A tall freezer on castors has its refrigeration machine on the roof, 1,654 mm up, and needs a light, earthed cover over its top and rear that passes a 2,030 mm doorway, 2,000 a year. From the roof, its middle and the cabinet's front, two side panels offer 20 mm flanges 357 mm up and 787.5 mm back, with screws 343.5 mm to each side at 94, 394 and 694 mm back and, on the rear, 88.5 and 268.5 mm up; a baffle's top flange, 104 to 124 mm back, has screws 112 mm back at the middle and 230 mm to each side. A fan of 172 mm bore draws air in ahead of the baffle and blows it out at the rear, where two 8 mm pipes 240 and 40 mm left, a lead 50 mm right, and a 21 mm cord gland and an alarm terminal 285 and 310 mm right come out, all less than 50 mm up.

Weight this high makes the freezer easier to tip. In 1 mm aluminium the guard weighs about 1.9 kg; in steel it would be 5.4 kg. One fold joins top and rear.

The air passes through equal slots of 80 x 8 mm, too narrow for a finger. The 56 in the top start 3 mm ahead of the baffle's flange and open 56 × 626 = 35,000 mm², 1.5 times the fan's bore. The 119 in the rear open about twice that. With 175 equal slots a turret punch is the quickest: one tool, one hit each.

Pipes and cord are in place before the guard goes on. The notches for them are therefore open at the lower edge, and the guard comes straight down over them. They are 26 mm wide and end 50 mm above the roof; the two for cord and alarm terminal run together.

Thirteen 5 mm holes take the screws. The guard is powder coated, with the screws' seats masked so that they earth it.

CAD program (build123d, mm):

```python
"""Top guard."""

from build123d import *

SHEET = 1
LAP_HOLE = 12  # from a flange's heel to its screws
CLEAR = 5
WIDTH, HEIGHT, FLOOR_Z = 711, 2012, 80
ROOM_W, ROOM_D, ROOM_H = 610, 737, 1473
WALL = (WIDTH - ROOM_W) / 2
DEPTH, BODY_H = ROOM_D + WALL, ROOM_H + 2 * WALL


def grid(us, vs):
    return [(u, v) for u in us for v in vs]


def span(size, middle=0):
    return middle - size / 2, middle + size / 2


TOP_H = HEIGHT - FLOOR_Z - BODY_H
PANEL_H = TOP_H - SHEET
FLANGE_Y = WIDTH / 2 - LAP_HOLE
PANEL_SCREWS = (-300, 0, 300)  # along the flanges, from the middle
GUARD_SCREWS = span(180)
VENT_L, VENT_W, VENT_PITCH = 80, 8, (12, 92)
VENTS_ACROSS, INLET_ROWS, OUTLET_ROWS = 7, 8, 17
NOTCH_W, NOTCH_H, GUARD_GAP = 26, 50, 2
BAFFLE_X = -124
BAFFLE_SCREWS = grid([BAFFLE_X + LAP_HOLE], (-230, 0, 230))
LOOP_Y = (-240, -40)
BOX_AT = (-620, 240)
GLAND_AT = (45, 35)
ALARM_AT = (70, 32)
DRAIN_LEAD_Y = 50
NOTCHES = (*LOOP_Y, DRAIN_LEAD_Y, BOX_AT[1] + GLAND_AT[0], BOX_AT[1] + ALARM_AT[0])


def block(x, y, z, mode=Mode.ADD):
    with Locations((x[0], y[0], z[0])):
        Box(x[1] - x[0], y[1] - y[0], z[1] - z[0], align=Align.MIN, mode=mode)


def rod(d, ends, points=((0, 0),), plane=Plane.XY, mode=Mode.ADD, flats=None):
    with BuildSketch(plane.offset(ends[0])) as section, Locations(*points):
        Circle(d / 2)
        if flats:
            Rectangle(flats, d, mode=Mode.INTERSECT)
    extrude(section.sketch, ends[1] - ends[0], mode=mode)


def drill(d, ends, points=((0, 0),), plane=Plane.XY, flats=None):
    rod(d, ends, points, plane, Mode.SUBTRACT, flats)


def fold(plane, corners, ends, t=SHEET, radius=None):
    """Folded sheet that lies to the left of the line through the corners."""
    near = [Vector(c) for c in corners]
    left = [Vector(0, 0, 1).cross(b - a).normalized() for a, b in zip(near, near[1:])]
    far = [p + (m + n) * t / (1 + m.dot(n)) for p, m, n in zip(near, left[:1] + left, left + left[-1:])]
    with BuildSketch(plane.offset(ends[0])) as section:
        Polygon(near + far[::-1], align=None)
        for m, n, p, q in zip(left, left[1:], near[1:], far[1:]):
            for corner, extra in zip((q, p) if m.cross(n).Z > 0 else (p, q), (0, t)):
                fillet(section.vertices().sort_by_distance(corner)[0], (radius or t) + extra)
    extrude(section.sketch, ends[1] - ends[0], dir=plane.z_dir)


with BuildPart() as guard:
    rear = Plane((-DEPTH, 0, 0), (0, 0, 1), (-1, 0, 0))
    fold(Plane.XZ, [(-GUARD_GAP, TOP_H), (-DEPTH - SHEET, TOP_H), (-DEPTH - SHEET, GUARD_GAP)],
         span(WIDTH - 2 * GUARD_GAP))
    for plane, middle, rows in ((Plane.XY.offset(PANEL_H), -55, INLET_ROWS), (rear, 220, OUTLET_ROWS)):
        with BuildSketch(plane), Locations((middle, 0)), GridLocations(*VENT_PITCH, rows, VENTS_ACROSS):
            SlotOverall(VENT_L, VENT_W, rotation=90)
        extrude(amount=SHEET, mode=Mode.SUBTRACT)
    drill(CLEAR, (PANEL_H, TOP_H), grid(PANEL_SCREWS, span(2 * FLANGE_Y)), Plane(Pos(X=-DEPTH / 2)))
    drill(CLEAR, (0, SHEET), grid([PANEL_H / 2 + z for z in GUARD_SCREWS], span(2 * FLANGE_Y)), rear)
    drill(CLEAR, (PANEL_H, TOP_H), BAFFLE_SCREWS)
    for y in NOTCHES:
        block((-DEPTH - SHEET, -DEPTH), span(NOTCH_W, y), (0, NOTCH_H), Mode.SUBTRACT)

result = guard.part
```
